Three motor leads lie side by side along the top of a drone's arm, under the propeller. They need a guard against a broken blade, flying grit and rubbing on the arm.

The leads are 2.8 mm across and 3.2 mm apart. Their plug, which ends 112 mm from the motor's axis, holds them 2.75 mm above the arm; toward the motor they should stay at that height. The motor itself takes up the first 20 mm. The arm's flat top is 11 mm wide at 33 mm from the axis and wider further in. The guard must stay put in the wash, and come away when an arm is changed. It sees sun and vibration, and carries no load to speak of. 8,000 a year.

The section is the same all along, so one extruded PVC profile, cut to 76 mm, does the job at very little cost per piece. PVC insulates, and gives under a blow where a harder plastic might crack.

Three 3 mm bores sit 3.2 mm apart, each 0.2 mm larger than its lead. Narrow necks join them into one channel. The outside follows the bores in three lobes, so the wall is 0.8 mm over the crowns; a plain rectangle would carry more plastic for the same cover.

Underneath the profile is flat, 11 mm wide, which just fits on the arm at its narrow end and gives double-sided tape a full face to hold. The tape also peels off when the arm is changed. The bores' centres are 2.75 mm above that face, level with the plug, so the leads run straight into it.

CAD program (CadQuery, mm):

```python
"""Lead sleeve. Guards the three leads from the blades; its flat back is taped to the arm.

Drawn about the middle lead's axis, so the flat back is at z = -2.75; x runs toward the motor from the plug end, 109 mm from the motor's axis."""

import cadquery as cq

LEAD_PITCH = 3.2
PLUG_H = 5.5
SLEEVE_LENGTH = 76
SLEEVE_WALL = 0.8
SLEEVE_BORE = 3
SLEEVE_NECK = 1.6
LEAD_Z = PLUG_H / 2  # over the arm, in sleeve and plug alike


def sleeve():
    """Three lobes; the bore follows them, so that the wall is nowhere thinner than at their crowns."""
    lobe = SLEEVE_BORE / 2 + SLEEVE_WALL
    leads = [(-LEAD_PITCH, 0), (0, 0), (LEAD_PITCH, 0)]
    profile = (
        cq.Sketch()
        .push(leads)
        .circle(lobe)
        .reset()
        .push([(0, -LEAD_Z / 2)])
        .rect(2 * (LEAD_PITCH + lobe), LEAD_Z)
        .reset()
        .clean()
    )
    bore = (
        cq.Sketch()
        .push(leads)
        .circle(SLEEVE_BORE / 2)
        .reset()
        .rect(2 * LEAD_PITCH, SLEEVE_NECK)
        .clean()
    )
    return (
        cq.Workplane("YZ")
        .placeSketch(profile)
        .extrude(SLEEVE_LENGTH)
        .edges("|X")
        .edges(">Z")
        .fillet(SLEEVE_WALL)
        .cut(cq.Workplane("YZ").placeSketch(bore).extrude(SLEEVE_LENGTH))
    )


result = sleeve()
```
